A belt of light runs across the robot's door, and in its middle sits the emblem. The piece must hide the light strip behind it and give a printed mark, 20 mm across, a sunk place where cleaning cloths don't rub it.

It goes into an opening in the belt's lens: 74.8 mm wide and 42.8 high, closed by an upper and a lower arc that end in short uprights 16.5 high. The seat lies 1.7 mm under the door's outer skin, which is almost flat here. A trough 21 mm high, with the light strip on its floor, crosses the seat from side to side at mid-height, so there is nothing to bear on there. Hands and mild cleaners touch it daily. One to a robot, 2,000 a year.

Black polycarbonate blocks the light and bridges the trough without a backing. The outline follows the lens's opening with 0.4 mm all round, so the badge is 74 x 42 mm at its back. At mid-width that leaves bands of about 10 mm above and below the trough, and there it is bonded to the seat.

It is 3.6 mm thick: 1.6 lies in the seat, over 0.1 of adhesive, and 2 stand proud of the skin. That height makes room for the mark's recess, 22 mm across and 1 mm deep at its middle, with flanks that open at 20 degrees so that a cloth can still wipe it out. The floor of the recess is upright, while the skin leans back by 2 to 3 degrees, so the recess is about 0.6 mm deep at its top and 1.5 at its foot. The floor keeps 2.6 mm of plastic at the middle and 2.1 at the foot.

Moulding gives the curved outline, the recess and the slight curve of the skin in one shot, with nothing to machine. A square outer edge would have no draft over its 3.6 mm and would drag in the mould, and its front corner, 2 mm proud where hands and cloths pass, would be sharp. So the edge has 1 degree, which narrows the front by 0.06 mm a side, and the front corner a radius of 0.5 mm. The four corners of the outline are rounded by 1 mm, so that this radius runs on round them.

The model, in CadQuery:

```python
"""Badge, drawn where it sits on the robot: z is up from the floor, the front is -y, and x = 0 is the badge's middle.
The origin lies on the floor, midway between the drive wheels."""

import math
import cadquery as cq

BODY_ROWS = [(370, 231, 230, 252, None, 2.1), (402, 224, 221, 245, None, 2.3), (480, 206, 197, 226, None, 3.1), (580, 190, 176, 208, None, 4.9),
             (690, 183, 165, 200, None, 6.8), (800, 184, 163, 202, None, 8), (900, 187, 163, 207, None, 8.6), (1010, 190, 163, 213, None, 9)]
CROWN = 0.06  # the share of an ellipse in the body's flanks
SEAM_X = 160
SEAM_Y = -154
INLAY = 1.6
FRONT = (0, -1, 0)


def polar(r, degrees, centre=(0, 0)):
    return (centre[0] + r * math.cos(math.radians(degrees)), centre[1] + r * math.sin(math.radians(degrees)))


def tan(degrees):
    return math.tan(math.radians(degrees))


BELT_Z = 691
BADGE = (74, 42)
BADGE_DRAFT = 1  # degrees; the edge narrows toward the front
BADGE_CORNER = 1  # radius of the outline's four corners
BADGE_ROUND = 0.5  # radius of the front corner, which hands and cloths pass


def stud(point, way, d, height, draft):
    """A round stub that rises from the point along the way, and widens by the draft."""
    # lofted from spline circles, which meet the lofted skins cleanly
    point, way = cq.Vector(*point), cq.Vector(*way)
    return cq.Solid.makeLoft([cq.Wire.makeCircle(d / 2 + h * tan(draft), point + way * h, way).transformGeometry(cq.Matrix()) for h in (0, height)])


def reach(turn, half, front, rear, full_front, full_rear, crown=0):
    """How far a section lies from the axis at that bearing."""
    c, s = abs(math.cos(turn)), math.sin(turn)
    long, full = (front, full_front) if s < 0 else (rear, full_rear)
    far = lambda n: ((c / half) ** n + (abs(s) / long) ** n) ** (-1 / n)
    return (1 - crown) * far(full) + crown * far(2)


def row_at(rows, z):
    """The row at any height, on curves that pass through the given rows and never overshoot them."""
    k = min(max(sum(r[0] <= z for r in rows) - 1, 0), len(rows) - 2)
    h = rows[k + 1][0] - rows[k][0]
    t, out = (z - rows[k][0]) / h, []
    for i in range(1, 6):
        if rows[0][i] is None:
            out.append(None)
            continue
        rates = [(b[i] - a[i]) / (b[0] - a[0]) for a, b in zip(rows, rows[1:])]
        p, q = [rates[0], *(2 * u * v / (u + v) if u * v > 0 else 0 for u, v in zip(rates, rates[1:])), rates[-1]][k:k + 2]
        out.append((1 + 2 * t) * (1 - t) ** 2 * rows[k][i] + t * (1 - t) ** 2 * h * p + t * t * (3 - 2 * t) * rows[k + 1][i] + t * t * (t - 1) * h * q)
    return out


def body_plan(z):
    half, front, rear, _, full_rear = row_at(BODY_ROWS, z)
    low, high = 1.5, 20
    while high - low > 1e-9:
        full = (low + high) / 2
        short = reach(math.atan2(SEAM_Y, SEAM_X), half, front, rear, full, full_rear, CROWN) < math.hypot(SEAM_X, SEAM_Y)
        low, high = (full, high) if short else (low, full)
    return (half, front, rear, full, full_rear, CROWN)


def ring(z, depth=0):
    """The level section that lies depth under the skin; its points crowd toward the corners."""
    plans = {h: body_plan(h) for h in (z - 2, z, z + 2)}
    point = lambda t, h: cq.Vector(*polar(reach(t, *plans[h]), math.degrees(t)), h)
    points = []
    for k in range(56):
        t = (21 + k) * math.pi / 28
        t += 0.1 * math.sin(4 * t)
        n = (point(t + 1e-3, z) - point(t - 1e-3, z)).cross(point(t, z + 2) - point(t, z - 2)).normalized()
        points.append(point(t, z) - cq.Vector(n.x, n.y, 0) * (depth / (1 - n.z ** 2)))
    return cq.Wire.assembleEdges([cq.Edge.makeSpline(points, periodic=True, parameters=list(range(57)))])


def body_skin(depth):
    """The body down to a depth under its skin. A negative depth lies outside the skin."""
    return cq.Workplane(obj=cq.Solid.makeLoft([ring(z, depth) for z in range(370, 1011, 40)]))


def badge_outline(margin, y):
    """Two arcs that close to short upright ends."""
    wide, high, end = BADGE[0] + 2 * margin, BADGE[1] + 2 * margin, 16 + 1.2 * margin
    return (
        cq.Workplane("XZ", origin=(0, y, BELT_Z))
        .moveTo(-wide / 2, end / 2)
        .threePointArc((0, high / 2), (wide / 2, end / 2))
        .lineTo(wide / 2, -end / 2)
        .threePointArc((0, -high / 2), (-wide / 2, -end / 2))
        .close()
        .val()
    )


def make_badge():
    front = body_plan(BELT_Z)[1]
    seat = INLAY - front  # y at the middle of its back, where the outline has its full size
    blank = cq.Solid.makeLoft([badge_outline(-out * tan(BADGE_DRAFT), seat - out) for out in (-5, 10)], True)
    return (
        cq.Workplane(obj=blank)
        .edges().filter(lambda e: abs(e.tangentAt(0.5).y) > 0.9).fillet(BADGE_CORNER)
        .intersect(body_skin(-2))
        .cut(body_skin(INLAY))
        .faces("<Y").edges().fillet(BADGE_ROUND)
        .cut(cq.Workplane(obj=stud((0, -front - 1, BELT_Z), FRONT, 22, 3, 20)))
    )


result = make_badge()
```
